A sliding sled in the analyzer is pulled by an open-ended GT2 belt, 6 mm wide with 2 mm pitch. Both belt ends meet on a flat aluminium bridge on the sled, teeth down, and something has to hold them there.

Datum: the bridge's top face, on the belt's centre line. The belt's back is drawn 0.9 mm above it, but a GT2 belt that stands on its teeth is about 1.4 mm thick. The bridge has an M3 thread 7.5 mm to each side of the centre line. The channel over it is 48 mm wide, and its roof is 6.9 mm above the bridge, screw heads included. The motor pulls with up to 42 N, in both directions. The belt is fitted and re-tensioned from above, before the roof goes on. Two per machine, 600 a year.

Both ends must be gripped at once under little headroom, so I use a flat plate across the belt with a screw on each side. It is laser-cut from 3 mm aluminium 5052 and tumbled, because sharp edges would cut the belt.

Along the belt it measures 24 mm, which gives each end 12 mm, or six teeth. Across it is 26 mm, with 3.4 mm holes at ±7.5 mm. On a belt of 1.4 mm its top lies 4.4 mm above the bridge, and a button head adds 1.7, so 0.8 mm stays free.

At 0.4 N m an M3 screw pulls about 670 N. Each belt end then gets 670 N, and with friction of 0.2 on both faces it holds 270 N against 42. The plate bends under 670 × 6 = 4,000 N mm; over 24 × 3²/6 = 36 mm³ that is 112 MPa, below the alloy's yield of about 190.

The part in FreeCAD (millimetres):

```python
"""Belt clamp. Its underside, at z = 0, lies on the belt's back, not on the bridge."""

import FreeCAD as App
import Part
from FreeCAD import Vector

CLEARANCE = {2: 2.4, 2.5: 2.9, 3: 3.4, 4: 4.5, 5: 5.5}


def block(x0, x1, y0, y1, z0, z1, r=0):
    box = Part.makeBox(x1 - x0, y1 - y0, z1 - z0, Vector(x0, y0, z0))
    if not r:
        return box
    uprights = [e for e in box.Edges if abs(e.CenterOfMass.z - (z0 + z1) / 2) < 1e-6]
    return box.makeFillet(r, uprights)


def rounds(places, d, z0, z1):
    """Cylinders along the z axis of each place."""
    return [Part.makeCylinder(d / 2, z1 - z0, Vector(x, y, z0)) for x, y in places]


clamp = block(-13, 13, -12, 12, 0, 3, 2)
clamp = clamp.cut(rounds([(-7.5, 0), (7.5, 0)], CLEARANCE[3], 0, 3))

result = clamp
Part.show(result)
```
